For tests without a sensor head, we need the main body of a dummy. It hangs under a platform frame and shows a 140 x 100 mm face through it. Datum: the frame's underside, z = 0, with x to the right and y to the back.

The frame is 10 thick. Its opening runs x ±75.5, y -51.5 to 75. M3 screws come down 7 mm deep at x -40, 0 and 40, y -57 and 80.5. Pins of 3 mm reach 5 mm down at (-20, -57) and (20, 80.5).

Two ballast stacks, 0.34 kg each, hang at the sides, outside x ±50, with their tops at z = -4. Their M4 screws rise to z = 5.5 at x ±60, y 34 and -36. A 5 mm pointer with an M4 stem stands at (0, 22); support its lowest 10 mm. Strut boots reach back to y = -65.5.

The whole dummy weighs at least 2 kg. Three a year.

The ballast gives 0.68 kg, so this body must give at least 1.32. In 6061 that is 490 cm³, which fits the room, so no heavier metal is needed.

It is one milled piece in three steps. The 140 x 100 face rises 12 mm, and stands 2 mm proud of the frame. A flange of 172 x 146 x 4 bears against the frame's underside. A keel 100 wide goes 20.5 further down between the ballast stacks. Together they weigh about 1.5 kg. The front edge, at y = -61, stays 4.5 mm behind the boots.

The M3 threads lie over the keel, so they can be 8 deep. The ballast's M4 threads run 11 mm up into the raised face, since the flange alone is too thin. The pin holes are a press fit. The pointer's hole is 5.1 wide and 10 deep, with its M4 thread below. Eight more M4 threads open in the face, which is polished.

The part in build123d (millimetres):

```python
"""Centre plate."""

from build123d import *

DOWN = (Align.CENTER, Align.CENTER, Align.MAX)
FLIP = Rot(180, 0, 0)
SIDES = (1, -1)
PITCH = {1.6: 0.35, 2: 0.4, 2.5: 0.45, 3: 0.5, 4: 0.7, 6: 1}
PIN_PRESS = -0.02
WALL_X = 86
WALL_FRONT = -62
WALL_BACK = 85.5
FRAME_SCREWS = [(x, y) for y in (WALL_FRONT + 5, WALL_BACK - 5) for x in (-40, 0, 40)]
FRAME_DOWELS = [(-20, WALL_FRONT + 5), (20, WALL_BACK - 5)]
FRAME_DOWEL_D = 3
FRAME_DOWEL_SINK = 5
FACE_L, FACE_W, FACE_H, FACE_CORNER = 140, 100, 12, 2.5
FACE_HOLES, FACE_HOLE_DEPTH = [(-23.5, -23), (-23.5, -12), (-2.5, -24), (-2.5, -12), (4, -30.5), (4, -19), (25, -31), (25, -20)], 8
PLATE_FRONT, PLATE_BACK, PLATE_T, KEEL_X = -61, 85, 4, 50
BALLAST_H = 16.5
BALLAST_Y = -1
TRIM_T = 4
BALLAST_SCREW_X = 60
BALLAST_SCREW_Y = 35
POINTER_AT = (0, 22)
POINTER_SINK = 10
POINTER_HOLE_D = 5.1
BALLAST_SCREWS = [(side * BALLAST_SCREW_X, BALLAST_Y + end * BALLAST_SCREW_Y) for side in SIDES for end in SIDES]


def panel(x0, x1, y0, y1, r=0):
    """A rectangle between its sides, with round corners if r is given."""
    with BuildSketch() as sketch:
        with Locations(((x0 + x1) / 2, (y0 + y1) / 2)):
            RectangleRounded(abs(x1 - x0), abs(y1 - y0), r) if r else Rectangle(abs(x1 - x0), abs(y1 - y0))
    return sketch.sketch


def hole(d, depth, above=0):
    """A flat-bottomed hole at the current places, open for some way above them."""
    with Locations((0, 0, above)):
        Cylinder(d / 2, depth + above, align=DOWN, mode=Mode.SUBTRACT)


def core_depth(d, depth):
    """How deep the tap drill goes for a blind thread."""
    return depth + 2 * PITCH[d]


def tapped(d, depth):
    """A blind thread at the current places, with the tap drill's run-out."""
    hole(d, depth)
    hole(d - PITCH[d], core_depth(d, depth))


def face_outline():
    with BuildSketch() as sketch:
        Rectangle(FACE_L, FACE_W)
        chamfer(sketch.vertices(), FACE_CORNER)
    return sketch.sketch


PLATE_THREAD, BALLAST_THREAD, KEEL_H = 8, 11, BALLAST_H + TRIM_T
POINTER_SEAT = FACE_H - POINTER_SINK

with BuildPart() as plate:
    extrude(face_outline(), FACE_H)
    extrude(panel(-WALL_X, WALL_X, PLATE_FRONT, PLATE_BACK), -PLATE_T)
    extrude(panel(-KEEL_X, KEEL_X, PLATE_FRONT, PLATE_BACK), -PLATE_T - KEEL_H)
    with Locations(*[(x, y, FACE_H) for x, y in FACE_HOLES]):
        tapped(4, FACE_HOLE_DEPTH)
    with Locations((*POINTER_AT, POINTER_SEAT)):
        hole(POINTER_HOLE_D, 0, above=POINTER_SINK)
        tapped(4, PLATE_THREAD)
    with Locations(*FRAME_SCREWS):
        tapped(3, PLATE_THREAD)
    with Locations(*FRAME_DOWELS):
        hole(FRAME_DOWEL_D + PIN_PRESS, FRAME_DOWEL_SINK + 1)
    with Locations(*[Pos(x, y, -PLATE_T) * FLIP for x, y in BALLAST_SCREWS]):
        tapped(4, BALLAST_THREAD)

result = plate.part
```
